This is the underside of a drone's front left arm: gear housing, landing foot and lamp window in one. Datum: floor under the rotor shaft, x outward, z up.

It meets the upper shell at z = 30. The outline there is a 13.2 mm radius round the shaft, narrowing to 5.2 mm at x = -16, then a beam 14.2 mm wide at x = -12 and 22.4 mm at x = -82. The body's wall cuts the beam at x = -58.7, at 53° to its axis, further from the rotor on the +y side.

Inside turns a gear 21.4 mm across, from z = 22.6 to 24.6. The shaft's head ends at z = 20.8 and may drop when the propeller is off. The motor, 8.5 mm across at x = -12, ends at z = 26.3 and needs air; its pinion reaches z = 21.8. Posts for 1.4 mm screws come down at x = -21.3 and -45 to z = 29.

A guard 3.3 mm high and 18.8 mm wide enters from outside at z = 26.7, with a screw at x = 14; it must not swivel. A lens of 16.4 × 4.6 mm sits at x = -33.1. The 132 g aircraft may fall 1 m. 200,000 a year.

Falls land on this piece, so it is polypropylene, injection moulded with 0.8 mm walls, and the foot is hollow. All its features lie along z and need no slide.

The gear cup's floor has its outer face at z = 19.4. Four curved vents and a round one under the pinion let air up to the motor. They also let dust in, which I accept. A rib inside the foot ends 0.15 mm under the shaft's head and carries the shaft while the propeller is off. Two props stand under the motor's rim, so it can't slide down.

The guard enters a notch with leaning sides, where the mould halves shut. Two buttresses in the cup stand behind it, well apart on either side of the screw, and stop it from swivelling. Its screw passes up through a boss.

Two wells take the arm's screws from below and the posts from above. The lens presses into a framed window from inside, with 0.05 mm of grip.

CAD program (build123d, mm):

```python
"""Front left cover."""

import functools
import math
from build123d import *

WALL = 1  # the body's wall, in ABS
THIN = 0.8  # the arm's wall, in PP
DRAFT = 1
PIN_DRAFT = 0.6
SHUT_OFF = 3  # the sides of the guard's notch lean so far, since the mould's halves shut along them
PLAY = 0.1
GRIP = 0.05
SEAM = 30  # the upper shell meets this cover
CLEAR = 1.6
BOSS_D = 3.2
WELL_D = 3
SPIGOT, HEAD_SEAT = SEAM - 1, SEAM - 2  # posts enter their wells to the first, screw heads bear at the second
BODY = [(12.3, 61.8, 0), (23.8, 47.2, 16), (25.1, 12.6, 1.5), (19.8, 5.8, 5), (19.8, -11.5, 3), (24.3, -26.7, 3), (19.9, -60.3, 5.5), (0, -62.4, 90)]
BODY_SCREWS = [(15, 45.2), (20, -25)]
ROTOR_X, ROTOR_Y = 70, 68.2
SWEEP = {"front": 39, "rear": -33.5}
FLANK = {"front": (BODY[1], BODY[2]), "rear": (BODY[5], BODY[6])}
ARM_ROWS = [(-12, 7.1, 23.9, 32.5, 35.2), (-82, 11.2, 20.75, 35.2, 38)]  # x, half width, bottom, shoulder, top
ARM_BEVEL, ARM_EDGE_R = 2.8, 1.8
COVER_SCREWS = {"front": (-21.3, -45), "rear": (-21.3, -51)}
POD_R = 13.2
POD_TIP_X = -16
POD_TIP_R = 5.2
POD_FLOOR = 19.4
POD_DECK = 32.3
EAR_X = 14
EAR_BOSS_D = 4.2
EAR_FOOT = 19
FOOT_TOP, FOOT_SOLE = (-4.6, 11.4, 4.4), (-3.7, 3.7, 2.3)  # inner x, outer x, half width
VENT_R, VENTS, PINION_VENT_D = (6.8, 11.2), [(58, 92), (100, 130)], 4.4
LENS_X, LENS_L, LENS_W, LENS_Z, LENS_SEAT_Z, LENS_FLANGE = -33.1, 16.4, 4.6, 22.6, 24.7, 0.8
MODULE = 0.3
PINION_TEETH = 10
WHEEL_TEETH = 70
MOTOR_X = -MODULE * (PINION_TEETH + WHEEL_TEETH) / 2
MOTOR_Z = 26.3
WHEEL_Z = 21.6
SHAFT_HEAD = (3.2, 0.8)
SHAFT_DROP = 0.15
GUARD_Z = 26.7
GUARD_HALF = 9.4
GUARD_HEEL = (9.3, 6.9)
SIDES = (1, -1)


def tan(degrees):
    return math.tan(math.radians(degrees))


def whole(half):
    """A right half outline together with its mirror image."""
    return [*half, *[(-c[0], *c[1:]) for c in half[::-1] if c[0]]]


def oblong(x0, x1, y0, y1, radius=0):
    return [(x0, y0, radius), (x1, y0, radius), (x1, y1, radius), (x0, y1, radius)]


def neighbours(corners):
    return zip([corners[-1], *corners[:-1]], corners, [*corners[1:], corners[0]])


def inset(corners, by):
    """The outline moved inward."""
    hand = math.copysign(1, sum(a[0] * b[1] - a[1] * b[0] for a, b, _ in neighbours(corners)))
    moved = []
    for before, corner, after in neighbours(corners):
        a, b = (Vector(q[0] - p[0], q[1] - p[1]).normalized() for p, q in ((before, corner), (corner, after)))
        step = Vector(-a.Y - b.Y, a.X + b.X) * (hand * by / (1 + a.dot(b)))
        radius = corner[2] and max(corner[2] - math.copysign(1, hand * a.cross(b).Z) * by, 0.3 * corner[2])
        moved.append((corner[0] + step.X, corner[1] + step.Y, radius, *corner[3:]))
    return moved


def ring(corners, z=0):
    """A closed wire with rounded corners, at height z plus each corner's own."""
    bends = []
    for trio in neighbours(corners):
        before, at, after = (Vector(c[0], c[1], z + sum(c[3:])) for c in trio)
        a, b, radius = (before - at).normalized(), (after - at).normalized(), trio[1][2]
        half = math.radians(a.get_angle(b)) / 2
        back = radius / math.tan(half)
        bends.append([at + a * back, at + (a + b).normalized() * (radius / math.sin(half) - radius), at + b * back] if radius else [at])
    edges = []
    for _, bend, following in neighbours(bends):
        if len(bend) > 1:
            edges.append(Edge.make_three_point_arc(*bend))
        edges.append(Edge.make_line(bend[-1], following[0]))
    return Wire(edges)


def ruled(*wires):
    return Solid.make_loft(wires, ruled=True)


def prism(corners, z0, z1, draft=0):
    """The outline at z0, narrowing toward z1 by its draft."""
    if not draft:
        return Solid.extrude(Face(ring(corners, z0)), (0, 0, z1 - z0))
    return ruled(ring(corners, z0), ring(inset(corners, abs(z1 - z0) * tan(draft)), z1))


def block(x0, x1, y0, y1, z0, z1):
    return Solid.make_box(abs(x1 - x0), abs(y1 - y0), abs(z1 - z0), Plane((min(x0, x1), min(y0, y1), min(z0, z1))))


def cone(x, y, z0, z1, d0, d1):
    plane = Plane((x, y, z0), x_dir=(1, 1, 0), z_dir=(0, 0, z1 - z0))
    return Solid.make_cylinder(d0 / 2, abs(z1 - z0), plane) if d0 == d1 else Solid.make_cone(d0 / 2, d1 / 2, abs(z1 - z0), plane)


def rod(x, y, z0, z1, d):
    return cone(x, y, z0, z1, d, d)


def post(x, y, root, tip, d):
    """A drafted post or core pin, d across at its tip."""
    return cone(x, y, root, tip, d + 2 * abs(tip - root) * tan(PIN_DRAFT), d)


def along_y(profile, y0, y1):
    """A profile of (x, z, radius) drawn along y."""
    return Plane.XZ * prism(profile, -y0, -y1)


def sector(r0, r1, a0, a1, z0, z1):
    return Rot(0, 0, a0) * Solid.revolve(Face(Plane.XZ * ring(oblong(r0, r1, z0, z1))), a1 - a0, Axis.Z)


def screw_well(x, y, foot, wall):
    """A tube that takes a screw from below and a post from above, and the three holes in it."""
    tube = post(x, y, foot, SEAM, WELL_D + 2 * wall)
    return tube, [post(x, y, foot - 1, HEAD_SEAT, WELL_D), rod(x, y, HEAD_SEAT, SPIGOT, CLEAR), cone(x, y, SPIGOT, SEAM + 0.1, BOSS_D + 2 * PLAY, BOSS_D + 4 * PLAY)]


def web(start, end, top, foot, thick=WALL):
    """A drafted rib between two points."""
    a, b = Vector(*start), Vector(*end)
    return Plane(a, x_dir=b - a, z_dir=(0, 0, 1)) * prism(oblong(0, (b - a).length, -thick / 2, thick / 2), top, foot, -PIN_DRAFT)


def arm_skin(way, t=0, lean=0):
    """The beam of an arm above (1) or below (-1) the seam; with a lean, its flanks open toward the seam by that angle."""
    wires = []
    for x, half, bottom, shoulder, top in ARM_ROWS:
        w, base = half - t, SEAM - way * abs(t) / 2
        if way > 0:
            profile = [(w, base, 0), (w - 0.1, shoulder - 0.4 * t, 0), (w - 0.1 - ARM_BEVEL + 0.6 * t, top - t, 0)]
        else:
            profile = [(w, base, 0), (w - 0.18, bottom + t, ARM_EDGE_R - t)]
        if lean:
            profile[0] = (profile[1][0] + abs(profile[1][1] - base) * tan(lean), base, 0)
        wires.append(Plane.YZ * ring(whole(profile), x - t))
    return ruled(*wires)


def pod_ring(t, z):
    """The pear-shaped outline of a gear pod."""
    big, small = POD_R - t, POD_TIP_R - t
    sin = (POD_R - POD_TIP_R) / -POD_TIP_X
    cos = math.sqrt(1 - sin ** 2)
    a, b = ((-big * sin, s * big * cos, z) for s in SIDES)
    c, d = ((POD_TIP_X - small * sin, s * small * cos, z) for s in SIDES)
    return Wire([Edge.make_three_point_arc(b, (big, 0, z), a), Edge.make_line(a, c), Edge.make_three_point_arc(c, (POD_TIP_X - small, 0, z), d), Edge.make_line(d, b)])


def pod_skin(way, t=0):
    if way > 0:
        return ruled(pod_ring(t, SEAM - t / 2), pod_ring(t + 0.1, POD_DECK - t))
    return ruled(pod_ring(t, SEAM + t / 2), pod_ring(t + 0.3, POD_FLOOR + 0.6 + 0.6 * t), pod_ring(0.6 * t + 0.9, POD_FLOOR + t))


def foot_skin(t=0):
    """The foot under a pod; its outer face is convex."""
    wires = []
    for (inner, outer, half), z in ((FOOT_SOLE, 1.8 * t), (FOOT_TOP, POD_FLOOR + 0.3 + 1.1 * t)):
        corners = [(inner, -half, 0.6), (outer - 0.25 * half, -half, 0.6), (outer + 0.1 * half, 0, 1.8 * half), (outer - 0.25 * half, half, 0.6), (inner, half, 0.6)]
        wires.append(ring(inset(corners, t), z))
    return ruled(*wires)


def station(end, side=1):
    """The place of an arm."""
    return Location((side * ROTOR_X, math.copysign(ROTOR_Y, SWEEP[end]), 0), (0, 0, SWEEP[end] if side > 0 else 180 - SWEEP[end]))


def flank(end, depth=0):
    """In the aircraft's frame, where a right arm's axis lies so deep inside the body; x points inward, y along the wall."""
    a, b = (Vector(*c[:2]) for c in FLANK[end])
    inward = (b - a).normalized().cross(Vector(0, 0, 1))
    shaft, way = station(end).position, Vector(-1, -tan(SWEEP[end]))
    return Plane(shaft + way * ((depth - (shaft - a).dot(inward)) / way.dot(inward)), x_dir=inward, z_dir=(0, 0, 1))


def past_root(end, depth):
    """In the arm's frame, all that lies deeper inside the body; its face is drafted from the seam."""
    lean = 15 * tan(1.5)
    room = along_y([(0, SEAM, 0), (-lean, SEAM + 15, 0), (40, SEAM + 15, 0), (40, SEAM - 15, 0), (-lean, SEAM - 15, 0)], -30, 30)
    return station(end).inverse() * flank(end, depth).location * room


def well_notch(reach, way):
    """The corner that a rear arm leaves free for the body's rear screw."""
    x, y = BODY_SCREWS[1]
    return station("rear").inverse() * prism(oblong(5, x + reach, y - reach, -10, reach), SEAM - way, SEAM + 12 * way, -DRAFT)


def arm_cover_room(t, lean=0):
    return arm_skin(-1, t, lean) + pod_skin(-1, t) + foot_skin(t)


def guard_notch():
    """Its flanks and corners lean; between the corners, the guard's heels bear on an upright end."""
    x, half = GUARD_HEEL[0] - GRIP, GUARD_HALF + PLAY
    return prism(oblong(x, 40, -half, half), GUARD_Z, SEAM + 1, -SHUT_OFF) - block(0, x, 0.6 - half, half - 0.6, GUARD_Z, SEAM + 1)


def guard_stop(side):
    """A buttress in the gear cup, clear of the wheel, that one heel of the guard bears on"""
    x, y = GUARD_HEEL
    return prism([(x - GRIP, side * y, 0), (x - GRIP, side * POD_R, 0), (x - 1.6, side * POD_R, 0), (x - 1.6, side * (y + 1.4), 0), (x - 0.55, side * y, 0)], SEAM, POD_FLOOR, -PIN_DRAFT)


def lens_outline(grow):
    return oblong(-LENS_L / 2 - grow, LENS_L / 2 + grow, -LENS_W / 2 - grow, LENS_W / 2 + grow, 2 + grow)


@functools.cache
def arm_cover(end):
    """The underside of a right arm, with the vented gear cup and the foot."""
    inside = arm_cover_room(THIN / 2)
    wells = [screw_well(x, 0, POD_FLOOR - 0.2, THIN) for x in COVER_SCREWS[end]]
    with BuildPart() as cover:
        add([arm_skin(-1), pod_skin(-1), foot_skin()])
        add(arm_cover_room(THIN), mode=Mode.SUBTRACT)
        add(post(EAR_X, 0, GUARD_Z, EAR_FOOT, EAR_BOSS_D) - pod_skin(-1, THIN / 2))
        add([guard_stop(s) & inside for s in SIDES])
        add([guard_notch(), rod(EAR_X, 0, EAR_FOOT, GUARD_Z, CLEAR)], mode=Mode.SUBTRACT)
        add(prism(oblong(-2.4, 2.2, -1.2, 1.2, 0.3), 0, 0.7, 5), mode=Mode.SUBTRACT)
        vents = [sector(*VENT_R, *angles, POD_FLOOR - 1, POD_FLOOR + THIN + 0.2) for a, b in VENTS for angles in ((a, b), (-b, -a))]
        add([*vents, rod(MOTOR_X - 1, 0, POD_FLOOR - 1, POD_FLOOR + THIN + 0.2, PINION_VENT_D)], mode=Mode.SUBTRACT)
        # Screw wells, the seat of the lens, two props under the motor, and a rib that carries the shaft while its propeller is off
        add(web((0, -6), (0, 6), WHEEL_Z - SHAFT_HEAD[1] - SHAFT_DROP, 0, THIN) & inside)
        add([tube & inside for tube, _ in wells])
        add(Pos(LENS_X, 0) * prism(lens_outline(LENS_FLANGE), LENS_SEAT_Z, LENS_Z, -DRAFT) & inside)
        add([prism(oblong(MOTOR_X - 1.6, MOTOR_X - 0.6, *sorted((s * 2.9, s * 9))), MOTOR_Z, POD_FLOOR, -PIN_DRAFT) & inside for s in SIDES])
        add([hole for _, holes in wells for hole in holes], mode=Mode.SUBTRACT)
        add(Pos(LENS_X, 0) * prism(lens_outline(-GRIP / 2), LENS_Z - 1, LENS_SEAT_Z + 1), mode=Mode.SUBTRACT)
        add(past_root(end, 1.2), mode=Mode.SUBTRACT)
        if end == "rear":
            add(well_notch(WELL_D / 2 + WALL + 0.25, -1), mode=Mode.SUBTRACT)
    return cover.part


result = mirror(arm_cover('front'), Plane.XZ)
```
